The lowest section of a robot arm stands on a foot plate and holds the first joint's drive upright, with up to 70 N m of bending; 60 a year are made. Heights count from the foot's face: the foot has a 60 mm spigot 2 mm high and six M4 clearance holes evenly on 71 mm, the first at 30°; the drive's 80 mm flange rests at 128 mm with eight M3 screws evenly on 72 mm, the first at 22.5°, and its 66 mm body reaches down to 84 mm; and a roof seal for an 80 mm round grips the outside at 80 mm. Three sockets with M16 × 1.5 threads sit at 23 mm, at −90°, −30° and 30°, a 56 mm controller stands inside between 32 and 52 mm, and two 1.2 mm wires must get past the drive's body to a push button outside, entering it at 90.5 mm height and 0°.

Every neighbour is round and on one axis, so this is a tube: 6061-T6, 80 mm outside, 128 mm long, turned, then drilled and tapped in a jig, and painted.

The upper bore is 66 mm and guides the drive's body. Its 7 mm wall just holds the M3 threads, with 1.5 mm of metal inside them. For the lowest 13 mm the bore narrows to 60 mm. That fits the foot's spigot and gives the M4 threads a 10 mm wall.

Three of those threads lie under the sockets. Drilled 12.7 mm deep, they end 2.3 mm below the socket holes.

The drive fills the bore where the button's wires must leave. A turned groove, 70 mm across from 75 to 93 mm height, lets them pass behind it to a 4.2 mm hole.

Bending is mild. At the sockets, the weakest ring, 70 N m gives about 4 MPa. Threads and fits set the wall.

CAD program (CadQuery, mm):

```python
"""Arm base."""

import math
import cadquery as cq

LEAD_IN = 0.4
PITCH = {3: 0.5, 4: 0.7}
TOP_Z = 377
TOP_T = 4
CHASSIS_TOP = TOP_Z + TOP_T
ARM_PLATE_T = 10
ARM_Z = CHASSIS_TOP + ARM_PLATE_T
SHOULDER_HEIGHT = 230
ARM_FOOT_T = 10
ARM_BASE_PCD = 71
ARM_PORTS, ARM_PORT_Z, ARM_PORT_D, ARM_PORT_L = {"power": -90, "network": -30, "head": 30}, 424, 16, 9  # IEC 61076-2 M12 sockets inside the deck
BUTTON_Z, BUTTON_HOLE_D = 497, 4.2
BUTTON_GROOVE_D, BUTTON_GROOVE_Z = 70, (476, 494)  # in it the button's wires pass J1's housing
J1_FACE = 92
FLANGE_THREAD_L = 7.5

LINK_D = 80
SEAT_D = 66
FLANGE_PCD = 72
FLANGE_SCREW = 3
SCREWS = 8


def blind_threads(places, d, depth):
    """Tapped holes, drilled three pitches deeper, with the drill's point."""
    core, floor = (d - PITCH[d]) / 2, -depth - 3 * PITCH[d]
    shape = (
        cq.Workplane("XZ")
        .polyline([
            (0, 0), (d / 2, 0), (d / 2, -depth), (core, -depth), (core, floor),
            (0, floor - core * math.tan(math.radians(20))),
        ])
        .close()
        .revolve(360, (0, 0, 0), (0, 1, 0))
        .val()
    )
    return places.eachpoint(lambda loc: shape.moved(loc), True)


def side_hole(angle, z, d, depth):
    """A plain hole into the side of the link, to a depth below its outside."""
    return (
        cq.Workplane("YZ", origin=(LINK_D / 2 - depth, 0, z))
        .circle(d / 2)
        .extrude(depth + 1)
        .rotate((0, 0, 0), (0, 0, 1), angle)
    )


BASE_L, BASE_Z = SHOULDER_HEIGHT - J1_FACE - ARM_FOOT_T, ARM_Z + ARM_FOOT_T
BUTTON_GROOVE = [z - BASE_Z for z in BUTTON_GROOVE_Z]

r, seat_r = LINK_D / 2, SEAT_D / 2
foot_r = seat_r - 3
edge = 0.3

part = (
    cq.Workplane("XZ")
    .polyline([
        (foot_r, LEAD_IN), (foot_r + LEAD_IN, 0),
        (r - edge, 0), (r, edge),
        (r, BASE_L - edge), (r - edge, BASE_L),
        (seat_r + LEAD_IN, BASE_L), (seat_r, BASE_L - LEAD_IN),
        (seat_r, 16), (foot_r, 13),
    ])
    .close()
    .revolve(360, (0, 0, 0), (0, 1, 0))
)

flange_places = cq.Workplane("XY", origin=(0, 0, BASE_L)).polarArray(FLANGE_PCD / 2, 180 / SCREWS, 360, SCREWS)
part = part.cut(blind_threads(flange_places, FLANGE_SCREW, FLANGE_THREAD_L))

foot_places = cq.Workplane(cq.Plane((0, 0, 0), (1, 0, 0), (0, 0, -1))).polarArray(ARM_BASE_PCD / 2, 30, 360, 6)
part = part.cut(blind_threads(foot_places, 4, 10))

part = part.cut(
    cq.Workplane("XY", origin=(0, 0, BUTTON_GROOVE[0]))
    .circle(BUTTON_GROOVE_D / 2)
    .extrude(BUTTON_GROOVE[1] - BUTTON_GROOVE[0])
)
part = part.cut(side_hole(0, BUTTON_Z - 5.5 - BASE_Z, BUTTON_HOLE_D, 9))
for angle in ARM_PORTS.values():
    part = part.cut(side_hole(angle, ARM_PORT_Z - BASE_Z, ARM_PORT_D, ARM_PORT_L + 2))

result = part
```
